One of two toothed discs in a small robot's track sprocket, this one sits on the end of the drive hub: a 12 mm shoulder with a 6 mm spigot, 1.7 mm long and flatted 2.5 mm from the axis, where an M4 screw at 2.3 N m clamps it under an 8.2 mm washer. Three M3 screws on a 10.5 mm radius, one opposite the flat, tie it to its partner, whose 20 teeth, one of them opposite the flat, must line up with its own. The track has an 8 mm pitch with 20 links to a turn, 3 mm round hinges for the teeth to push, an opening 4.4 mm wide for the disc, and a bridge across each opening 2.1 mm outside the hinge line; stall torque is 0.33 N m, and 6,000 discs are wanted each year for dry indoor use.

A flat disc fits the 4.4 mm opening, and stamping gives its whole outline at once. I take 2 mm aluminium 5052-H32. That is 0.3 mm more than the spigot's length, so the screw clamps the disc itself. The clamp is about 2.3 / (0.2 x 0.004) = 2,900 N on 25 mm², or 116 MPa, below the yield of about 190 MPa in the H32 temper. Soft 5052 yields at about 90 MPa and won't do.

Twenty teeth rise from a 48 mm root to a 54 mm tip. Halfway along a link the hinge line is 25.26 mm from the axis, so the tips pass 0.35 mm under the bridge. Rounded tips ease the teeth in.

The centre hole is 6.1 mm with a flat, and the screw holes are 3.1 mm, close on M3, to hold the teeth in line with the partner's. A 3 mm index hole opposite the flat shows which way to fit it, and the disc works either face up. Three curved windows save weight.

The part in build123d (millimetres):

```python
"""Outer sprocket disc."""

from math import acos, atan2, cos, degrees, hypot, radians, sin, sqrt
from build123d import *

SHEET = 2
TEETH, WHEEL_D, TIP_D = 20, 48, 54
TOOTH_BASE, TOOTH_TIP_R, TOOTH_ROOT_R = 4.6, 1.1, 1.2
SPOKES = 3
WINDOW_RADII, WINDOW_ANGLE, WINDOW_CORNER = (11.5, 19.5), 64, 1
INDEX_D, INDEX_R = 3, 18
SPROCKET_SCREW_R = 10.5
DISC_HOLE_D = 3.1  # close on the M3 screws, which keep the two rows of teeth in line within 0.25
SPIGOT_D = 6
SPIGOT_FLAT = 2.5
SPIGOT_PLAY = 0.1


def polar(r, angle):
    return r * cos(radians(angle)), r * sin(radians(angle))


def sector(inner, outer, middle, angle):
    """A piece of a ring, centred on the direction middle."""
    a, b = middle - angle / 2, middle + angle / 2
    with BuildSketch(mode=Mode.PRIVATE) as ring:
        with BuildLine():
            ThreePointArc(polar(outer, a), polar(outer, middle), polar(outer, b))
            Line(polar(outer, b), polar(inner, b))
            ThreePointArc(polar(inner, b), polar(inner, middle), polar(inner, a))
            Line(polar(inner, a), polar(outer, a))
        make_face()
    return ring.sketch


def disc_windows():
    with BuildSketch(mode=Mode.PRIVATE) as windows:
        for k in range(SPOKES):
            add(sector(*WINDOW_RADII, (k + 0.5) * 360 / SPOKES, WINDOW_ANGLE))
        fillet(windows.vertices(), WINDOW_CORNER)
    return windows.sketch


def toothed_outline():
    base, tip = sqrt((WHEEL_D / 2) ** 2 - (TOOTH_BASE / 2) ** 2), TIP_D / 2 - TOOTH_TIP_R
    flank = degrees(atan2(TOOTH_BASE / 2, base - tip) - acos(TOOTH_TIP_R / hypot(base - tip, TOOTH_BASE / 2)))
    x, y = polar(TOOTH_TIP_R, flank)
    with BuildSketch(mode=Mode.PRIVATE) as tooth:
        with BuildLine():
            Polyline((tip + x, y), (base, TOOTH_BASE / 2), (base, -TOOTH_BASE / 2), (tip + x, -y))
            ThreePointArc((tip + x, -y), (TIP_D / 2, 0), (tip + x, y))
        make_face()
    with BuildSketch(mode=Mode.PRIVATE) as outline:
        Circle(WHEEL_D / 2)
        with PolarLocations(0, TEETH):
            add(tooth.sketch)
        fillet([v for v in outline.vertices() if abs(hypot(v.X, v.Y) - WHEEL_D / 2) < 0.01], TOOTH_ROOT_R)
    return outline.sketch


def flatted_hole(d, flat, play):
    """The flat lies opposite the index hole, so that a disc is the same either way up."""
    with BuildSketch(mode=Mode.PRIVATE) as hole:
        Circle(d / 2 + play / 2)
        with Locations((-flat - play / 2, 0)):
            Rectangle(d, d, align=(Align.MAX, Align.CENTER), mode=Mode.SUBTRACT)
    return hole.sketch


outline = toothed_outline()
centre = flatted_hole(SPIGOT_D, SPIGOT_FLAT, SPIGOT_PLAY)
screw_r = SPROCKET_SCREW_R

with BuildPart() as part:
    with BuildSketch():
        add(outline)
        add(centre, mode=Mode.SUBTRACT)
        add(disc_windows(), mode=Mode.SUBTRACT)
    extrude(amount=SHEET)
    with PolarLocations(screw_r, SPOKES):
        Hole(DISC_HOLE_D / 2)
    with Locations((INDEX_R, 0)):
        Hole(INDEX_D / 2)

result = part.part
```
